This small foot carries the fixed valve post inside a coolant socket while the coolant flows past it.

It lies in a 14.6 mm bore, clamped by a screwed joint with about 1,500 N. The front clamping face is a ring from 12.9 to 13.9 mm in diameter. The rear one is a floor with a 10.5 mm opening in the middle. All diameters share the bore's axis.

The post's 2 mm tail passes through the centre and must be free to shift 0.1 mm each way. Its 3.2 mm shoulder bears on the front and a 3.4 mm head on the rear. At 20.7 bar the post pulls forwards with 85 N. A spring, 8.8 mm inside and 10.8 mm outside, rests on the front face with up to 24 N.

Flow is 6.4 l/min of water-glycol, and other passages in the line narrow to 24 mm²; this one should be wider. Yearly need: 50,000.

A flat plate does all of this, so it is stamped from 1 mm stainless 316 strip. A press suits 50,000 a year far better than turning and milling.

The disc is 14.4 mm across, 0.1 mm clear of the bore all round. The 2.2 mm centre hole gives the post its float.

Three curved windows, 2.8 mm wide on a 7.5 mm circle, open 45 mm² in all. About 32 mm² of that lies inside the spring, still more than the 24 mm² elsewhere. The windows end at 10.3 mm, within the opening behind, and leave a rim for the clamp and the spring's outer edge.

The spokes between them are 1.55 mm wide at the narrowest. Each carries 28 N over 2.8 mm, held at both ends: 28 × 1.4/(1.55 × 1²/6) = about 150 MPa at the burst limit, which annealed 316 bears.

The model, in OpenSCAD:

```openscad
// Spider.

$fn = 96;

PLAY = 0.1;
SPIGOT_D = 14.5;
RIVET_D = 2;
SPIDER_D = SPIGOT_D - PLAY;
SPIDER_T = 1;
SPIDER_BORE = RIVET_D + 2 * PLAY;
WINDOWS = 3;
WINDOW_W = 2.8;
WINDOW_PCD = 7.5;
WINDOW_ARC = 49;

r_in = (WINDOW_PCD - WINDOW_W) / 2;
r_out = (WINDOW_PCD + WINDOW_W) / 2;
eps = 0.01;

function polar(radius, angle) = radius * [cos(angle), sin(angle)];

// Points of an arc from angle a to angle b, without its last point
function arc(centre, radius, a, b, steps = $fn / 2) =
    [for (i = [0 : steps - 1]) centre + polar(radius, a + (b - a) * i / steps)];

// Arc-shaped window with round ends
module window() {
    polygon(concat(
        arc([0, 0], r_out, 0, WINDOW_ARC),
        arc(polar(WINDOW_PCD / 2, WINDOW_ARC), WINDOW_W / 2, WINDOW_ARC, WINDOW_ARC + 180),
        arc([0, 0], r_in, WINDOW_ARC, 0),
        arc(polar(WINDOW_PCD / 2, 0), WINDOW_W / 2, 180, 360)
    ));
}

module spider() {
    difference() {
        cylinder(d = SPIDER_D, h = SPIDER_T);
        translate([0, 0, -eps])
            linear_extrude(SPIDER_T + 2 * eps) {
                circle(d = SPIDER_BORE);
                for (i = [0 : WINDOWS - 1])
                    rotate(i * 360 / WINDOWS)
                        window();
            }
    }
}

spider();
```
